One stretch of a panelboard's live bars carries no breakers, but has cable joints that an electrician must reach after isolating the panel. It needs a cover that comes off by hand.

- Datum: midway between two steel rails, level with the slots in them.
- The rails' upright edges are 2.5 mm thick, with inner faces 444 mm apart. Each has slots 14 mm long and 4 mm high, 34.925 mm apart; the nearest two lie 17.5 mm either side of the datum.
- Midway between each two slots, a tapped tab 19 mm wide is folded inward from the top of the rail's edge. Its tip lies 203.2 mm from the middle, and its lowest part 10 mm above the datum.
- The bars' top edges stand 2 mm above the slots and reach 95 mm from the middle. The joints lie lower.
- Along the rails, live straps begin 43.6 mm toward the bottom end and a steel tray 70 mm toward the top end.
- No loose fasteners that could drop onto the bars.
- Indoors; 1,000 a year.

Without screws, the cover must hold itself, so it is a spring: a strip of 0.8 mm vulcanised fibre, 458 mm long between its shoulders, in a 444 mm gap. It can only fit as an arch. Fibre insulates and bends easily; at a radius of 519 mm its surface strain is 0.4/519 = 0.08 %. It is cut flat on a steel-rule die and curves only when it is sprung in.

The arch rises 50.5 mm above the slots and passes 39 mm over the outermost bar edge. Three tabs at each end, 13.6 mm wide, enter the 14 mm slots and stand 3 mm out behind the rail. An end leaves its slots once it has moved 5.5 mm inward. It lifts out once its shoulders have also passed the tips of the rail's tabs, which takes 221.8 - 203.2 = 18.6 mm.

For that there is a half-round finger hole of 9 mm radius near each end. Its straight edge faces the middle, which is the way the finger pulls. The strip is 110 mm wide and stays 0.6 mm clear of the straps. It isn't even about the datum: a strip that reached 43 mm each way would end 70 - 43 = 27 mm short of the tray, and a finger could reach the live bars there. So it reaches 24 mm further on that side, to 67 mm, and 3 mm remain to the tray. The third tab at each end holds this wider side, in the slot 52.4 mm from the datum.

The part in CadQuery (millimetres):

```python
"""Bus shield. Flat fibre, sprung into an arch between the rails. Origin: midway between the rails, and between the two tabs nearer the straps."""

from math import asin, degrees
import cadquery as cq

PITCH = 34.925  # one pole space, 1 3/8 in
FRAME_T = 2.5
RAIL_OUT = 224.5
RAIL_SLOT, RAIL_SLOT_Z = (14, 4), 110.5
SHIELD_W, SHIELD_Y = 110, 12  # width, and y of its middle: it reaches further toward the tray
SHIELD_T = 0.8
SHIELD_CROWN = 161
FINGER_HOLE = (173, 19, 9)  # x, y, radius
SHIELD_R = (RAIL_OUT - FRAME_T / 2) ** 2 / (2 * (SHIELD_CROWN - RAIL_SLOT_Z)) + (SHIELD_CROWN - RAIL_SLOT_Z) / 2
SHIELD_END_X, SHIELD_TAB_X, SHIELD_TAB_W = RAIL_OUT - FRAME_T - 0.2, RAIL_OUT + 3, RAIL_SLOT[0] - 0.4

rise = SHIELD_CROWN - RAIL_SLOT_Z
arch = ((0, 0, rise - SHIELD_R), (0, 1, rise - SHIELD_R))  # two points on the arch's axis
x, y, finger = FINGER_HOLE

shield = cq.Workplane("XY")
for reach, width, places in ((SHIELD_END_X, SHIELD_W, [SHIELD_Y]), (SHIELD_TAB_X, SHIELD_TAB_W, [-PITCH / 2, PITCH / 2, 1.5 * PITCH])):
    half = degrees(asin(reach / SHIELD_R))
    strip = (
        cq.Workplane("YZ", origin=(0, 0, rise))
        .pushPoints([(along, 0) for along in places])
        .rect(width, SHIELD_T)
        .revolve(2 * half, (0, -SHIELD_R, 0), (1, -SHIELD_R, 0))
        .rotate(*arch, -half)
    )
    shield = shield.union(strip)

for side in (-1, 1):  # half-round finger holes
    hole = (
        cq.Workplane("XY", origin=(0, y, rise))
        .moveTo(0, -finger)
        .threePointArc((side * finger, 0), (0, finger))
        .close()
        .extrude(2 * SHIELD_T, both=True)
        .rotate(*arch, side * degrees(asin(x / SHIELD_R)))
    )
    shield = shield.cut(hole)

result = shield
```
